Five of the keys on a child's tablet robot need caps that press board-mounted switches and spring back. Datum: display centre, X across, Y up; Z forward from the shells' seam, 7 behind the glass's front; mm.
- Panel: its inside is a plane at Z 2.5 at Y −94.8, falling 6° upward. Its outside is a hollow of radius 125, lowest at Y −82, Z 3.9.
- Openings lie 0.25 outside these cap outlines: ovals 11.2 × 9 at (±37.6, −94.8) and 13 × 10.2 at (±19.4, −94.8); a leaf with corners (±9, −91.9), rounded 1.5, and (0, −96.2), rounded 6, crest (0, −87), middle (0, −91).
- Switch plungers lie at those middles, tops at Z −1.4; 0.5 stroke, 2 N.
- Bosses 4.6 across at their tips, with 0.6° draft, at (±28.5, −70) run from the shell's ledge, Z 3.9, back to the switch board's face, Z −6.5.
- A microphone pocket, 8.4 across, stands at (0, −79).

Caps must be easy to feel and stand a 90 N pull. 30,000 a year.

Five loose caps would mean five parts to place and guide, so all five come from one shot of white ABS, hanging on spring arms from a stiff spine. Two sleeves on the spine drop over the bosses, and the switch board traps them.

The oval keys' arms are 3 mm wide and 1 mm thick, with about 15 mm free. Pushing a cap 0.8 mm takes only about 0.15 N, so the switch sets the feel. The power key has two arms of half that width, one on each side of the microphone pocket.

Each stem stops 0.3 mm short of its plunger, so that tolerances do not hold a switch closed.

The arms would never take 90 N. A 1 mm thick flange round each cap does, overlapping the panel by 0.4 mm: on an outer oval that is 90 / 13.8 mm² = 6.5 MPa. Caps stand 1.7 mm proud with 1 mm edge radii, and are hollow with 1.2 mm walls to avoid sink marks. Each stem runs on inside its cap as a rib, which could spoil that: from a blade 1.15 mm thick at its tip, the rib would be nearly 1.3 mm thick where it meets the cap's 1.2 mm top, and would leave a sink line across each cap. The blade is therefore 0.6 mm thick at its tip, which makes the rib 0.73 mm at the cap's top, about 60% of the wall. One blade so thin has only about a quarter of the thicker one's strength in bending, and it takes a thumb's whole push once the switch bottoms, so a second blade of the same size crosses it, and also runs up to the cap's top. A push of 50 N then bears on 2.6 mm² of the 2.5 mm plunger, or 19 MPa, about half of ABS's yield.

The model, in CadQuery:

```python
"""Key tree."""

import math
import cadquery as cq

DRAFT = 0.6
FIT = 0.1
LEAD_IN = 0.4
FACE_Z = 7
PANEL_R = 125
PANEL_Y = -82
PANEL_Z = 3.9
SMALL_BOSS = 4.6
COLLAR_GAP, COLLAR_T = 0.15, 1.2  # the sleeves' gap round their bosses, and their wall
GLASS_T = 1
LEDGE_T = 1.6
TAPE_T = 0.5
BED_Z = FACE_Z - GLASS_T - TAPE_T
LEDGE_Z = BED_Z - LEDGE_T
KEY_Y = -94.8
KEY_PROUD = 1.7
KEY_EDGE_R = 1
OVALS = {"outer": (11.2, 9), "inner": (13, 10.2)}
LEAVES = {"top": [(-9, -0.9), (0, 4), (9, -0.9), (0, -5.2)]}
LEAF_TIP_R, LEAF_FLANK_R = 1.5, {"top": 6}
KEY_AT = {"outer": (37.6, KEY_Y), "inner": (19.4, KEY_Y), "top": (0, -91)}
KEYS = {"volume up": ("outer", -1), "voice": ("inner", -1), "power": ("top", 1), "back": ("inner", 1), "volume down": ("outer", 1)}
KEY_SEAT_Z, KEY_SEAT_TILT, KEY_WALL, KEY_FLANGE, KEY_FLANGE_T, KEY_STEM, KEY_STEM_Z = 2.5, 6, 1.2, 0.65, 1, (0.6, 3.4), -1.1  # a stem is two crossed blades, thin enough to leave no sink line on the cap
KEY_ROOT_R = 0.5  # inside the caps
TACT_H = 5.1
KEY_FREE = 0.3  # from stem to plunger: with all scatter one way (0.5) a switch is still 0.1 short of its earliest make
KEY_BOARD_Z = KEY_STEM_Z - KEY_FREE - TACT_H
KEY_SCREW_X = 28.5
KEY_SCREW_Y = -70
SPINE_Y, SPINE_W, SPINE_T, ARM_W, POWER_ARM_X = -74, 3.5, 2, 3, 5.5  # the power key has two half arms, astride the microphone
FAR = 100


def both(points):
    """The points and their mirror images across the middle."""
    return [(side * p[0], *p[1:]) for p in points for side in (1, -1)]


def key_seat(rise=0, y=0):
    """All that lies before the sloping inside of the key panel, on which the keys' flanges bear."""
    tilt = math.radians(KEY_SEAT_TILT)
    plane = cq.Plane(origin=(0, KEY_Y - y, KEY_SEAT_Z + rise), xDir=(1, 0, 0), normal=(0, math.sin(tilt), math.cos(tilt)))
    return cq.Workplane(plane).rect(2 * FAR, 2 * FAR).extrude(FAR)


def post(x, y, d, tip, root):
    """A drafted round boss or pin, d across at its tip."""
    grow = abs(root - tip) * math.tan(math.radians(DRAFT))
    return cq.Solid.makeCone(d / 2, d / 2 + grow, abs(root - tip), cq.Vector(x, y, tip), cq.Vector(0, 0, root - tip))


def mouth(x, y, d, z, way):
    """The lead-in of a bore that opens at z and runs along Z in that way."""
    return cq.Solid.makeCone(d / 2 + LEAD_IN + FIT, d / 2 - FIT, LEAD_IN + 2 * FIT, cq.Vector(x, y, z - way * FIT), cq.Vector(0, 0, way))


def panel_hollow(rise=0, y=0):
    """What lies before the concave key panel."""
    return cq.Workplane("YZ", origin=(-FAR, PANEL_Y - y, PANEL_Z + PANEL_R)).circle(PANEL_R - rise).extrude(2 * FAR)


def leaf_outline(kind, grow):
    """A leaf, alike on both sides: an arc over two straight flanks, with its three corners rounded."""
    _, crest, other, heel = [cq.Vector(x, y, 0) for x, y in LEAVES[kind]]
    tip_r, flank_r = max(LEAF_TIP_R + grow, KEY_EDGE_R), LEAF_FLANK_R[kind] + grow
    rise = crest.y - other.y
    arc_r = (other.x**2 + rise**2) / (2 * rise)
    arc_centre = cq.Vector(0, crest.y - arc_r, 0)
    along = (other - heel).normalized()
    out = cq.Vector(along.y, -along.x, 0)

    # the tip's rounding touches the flank and the arc from within
    start = heel + out * (grow - tip_r) - arc_centre
    run = start.dot(along)
    reach = math.sqrt(run**2 - start.dot(start) + (arc_r + grow - tip_r) ** 2) - run
    radial = (start + along * reach).normalized()
    tip_centre = arc_centre + start + along * reach
    heel_centre = heel + cq.Vector(0, (flank_r - grow) / along.x, 0)

    flank_start = heel_centre + out * flank_r
    flank_end = tip_centre + out * tip_r
    tip = tip_centre + (out + radial).normalized() * tip_r
    arc_end = tip_centre + radial * tip_r
    return (
        cq.Workplane()
        .moveTo(flank_start.x, flank_start.y)
        .lineTo(flank_end.x, flank_end.y)
        .threePointArc((tip.x, tip.y), (arc_end.x, arc_end.y))
        .threePointArc((0, crest.y + grow), (-arc_end.x, arc_end.y))
        .threePointArc((-tip.x, tip.y), (-flank_end.x, flank_end.y))
        .lineTo(-flank_start.x, flank_start.y)
        .threePointArc((0, heel_centre.y - flank_r), (flank_start.x, flank_start.y))
        .close()
        .val()
    )


def key_outline(kind, grow=0):
    if kind in OVALS:
        return cq.Workplane().ellipse(OVALS[kind][0] / 2 + grow, OVALS[kind][1] / 2 + grow).val()
    return leaf_outline(kind, grow)


def key_at(name):
    kind, side = KEYS[name]
    return side * KEY_AT[kind][0], KEY_AT[kind][1]


def seat_z(y):
    return KEY_SEAT_Z + (KEY_Y - y) * math.tan(math.radians(KEY_SEAT_TILT))


def key_stem(length, top, turn=0):
    """One of the two drafted blades that press the switch, and run on inside the cap as its ribs."""
    height = top - KEY_STEM_Z
    grow = 2 * height * math.tan(math.radians(DRAFT))
    return (
        cq.Workplane(origin=(0, 0, KEY_STEM_Z))
        .rect(KEY_STEM[0], length)
        .workplane(offset=height)
        .rect(KEY_STEM[0] + grow, length + grow)
        .loft()
        .rotate((0, 0, 0), (0, 0, 1), turn)
    )


def key_cap(name):
    """The cap of that key, from the panel's inside outward, and the room that hollows it on both sides of its stem's rib."""
    kind, (x, y), top = KEYS[name][0], key_at(name), FACE_Z + 4

    def drafted(grow, draft):
        return cq.Solid.makeLoft([key_outline(kind, grow), key_outline(kind, grow - draft).translate(cq.Vector(0, 0, top))])
    hollow = (
        cq.Workplane(obj=drafted(-KEY_WALL, 0.15).translate(cq.Vector(0, 0, -1)))
        .cut(panel_hollow(KEY_PROUD - KEY_WALL, y))
        .cut(key_stem(FAR, top))
        .edges()
        .filter(lambda edge: edge.Center().z > 0)
        .fillet(KEY_ROOT_R)
    )
    cap = (
        cq.Workplane(obj=drafted(0.04, 0.2))
        .cut(panel_hollow(KEY_PROUD, y))
        .faces(">Z")
        .edges()
        .fillet(KEY_EDGE_R)
        .intersect(key_seat(0, y))
    )
    return cap.translate((x, y, 0)), hollow.translate((x, y, 0))


def on_seat(prism, thickness):
    """A plate of that outline that lies against the inside of the key panel."""
    return prism.cut(key_seat()).intersect(key_seat(-thickness))


def flange(name):
    x, y = key_at(name)
    outline = key_outline(KEYS[name][0], KEY_FLANGE).translate(cq.Vector(x, y, -FACE_Z))
    return cq.Workplane().newObject([outline]).toPending().extrude(2 * FACE_Z)


def make_key_tree():
    """The four oval keys and the power key hang from a spine above them."""
    arms = both([(KEY_AT[kind][0], KEY_Y, ARM_W) for kind in OVALS] + [(POWER_ARM_X, KEY_AT["top"][1], ARM_W / 2)])
    web = cq.Workplane()
    for name in KEYS:
        web = web.union(flange(name))
    for x, y, width in arms:
        web = web.union(cq.Workplane(origin=(x, y, 0)).box(width, SPINE_Y - y + SPINE_W / 2, 2 * FACE_Z, centered=(True, False, True)))
    spine = (
        cq.Workplane(origin=(0, SPINE_Y, 0))
        .box(2 * (KEY_AT["outer"][0] + ARM_W), SPINE_W, 2 * FACE_Z, centered=(True, False, True))
        .edges("|Z")
        .fillet(1)
    )
    tree = on_seat(web, KEY_FLANGE_T).union(on_seat(spine, SPINE_T))

    # two sleeves that the key board traps on its bosses
    back, foot, wide = KEY_BOARD_Z + FIT, LEDGE_Z, SMALL_BOSS + 2 * COLLAR_GAP
    sleeves_at = both([(KEY_SCREW_X, KEY_SCREW_Y)])
    for x, y in sleeves_at:
        sleeve = cq.Workplane(obj=post(x, y, wide + 2 * COLLAR_T, back, foot + 1)).cut(key_seat())
        tree = tree.union(sleeve.union(post(x, y, wide + 2 * COLLAR_T - FIT, foot, seat_z(y) - 1)))

    caps, hollows = zip(*map(key_cap, KEYS))
    for cap in caps:
        tree = tree.union(cap)
    for hollow in hollows:
        tree = tree.cut(hollow)
    for name in KEYS:
        x, y = key_at(name)
        tree = tree.union(key_stem(KEY_STEM[1], seat_z(y)).translate((x, y, 0)))
        # the crossing blades, which end within the caps' tops
        tree = tree.union(key_stem(KEY_STEM[1], seat_z(y) + KEY_PROUD + KEY_WALL, 90).translate((x, y, 0)))

    for x, y in sleeves_at:
        tree = (
            tree.cut(post(x, y, wide, back, foot + 1))
            .cut(mouth(x, y, wide + 2 * FIT, foot - LEAD_IN, -1))
            .cut(post(x, y, wide + 4 * FIT + 2 * LEAD_IN, foot - LEAD_IN + FIT, foot + 1))
        )
    return tree


result = make_key_tree()
```
